An idler gear runs on a fixed pin between two side plates. Its bearing has to sit exactly midway between them. One side is located by a collar on the pin; this part locates the other.

- Datum: the middle of the 60 mm gap between the plates.
- The bearing is 25.4 mm wide, centred on the datum. Only its inner ring may be touched, 25 mm bore and about 36 mm over the shoulder.
- The pin is 25 mm in diameter and does not turn. The part is slid on by hand.
- A retaining ring, 55 mm inside diameter, turns with the gear round this part.
- The gear has straight teeth, so there is no steady end thrust.
- Greased gear case, indoors. 320 a year.

With straight teeth there is almost no force along the pin, so this part only has to keep a distance. That distance is (60 − 25.4) / 2 = 17.3 mm, from the inner ring to the side plate.

I turn it from C45 bar and blacken it, which is enough protection inside a greased case. The ends come out square and the length can be held closely.

The outside diameter is 32 mm. It rests on the inner ring alone, below the 36 mm shoulder, and leaves more than 11 mm to the turning retaining ring. The bore is 25.1 mm, so it slides over the pin without play that matters. That leaves a wall of about 3.5 mm. The edges have 0.5 mm chamfers so that no burr holds the ring off its seat.

CAD program (CadQuery, mm):

```python
"""Gear sleeve. z = 0 is its end on the bearing's inner ring, 12.7 mm from the middle of the gap; z runs along the pin to the side plate."""

import cadquery as cq

B3305 = (25, 62, 25.4)
GEAR_PIN_COLLAR_D = 32
CASE_GAP = 60
edge = 0.5

GEAR_SLEEVE_L = (CASE_GAP - B3305[2]) / 2

sleeve = (
    cq.Workplane("XY")
    .circle(GEAR_PIN_COLLAR_D / 2)
    .circle((B3305[0] + 0.1) / 2)
    .extrude(GEAR_SLEEVE_L)
    .edges("%CIRCLE")
    .chamfer(edge)
)

result = sleeve
```
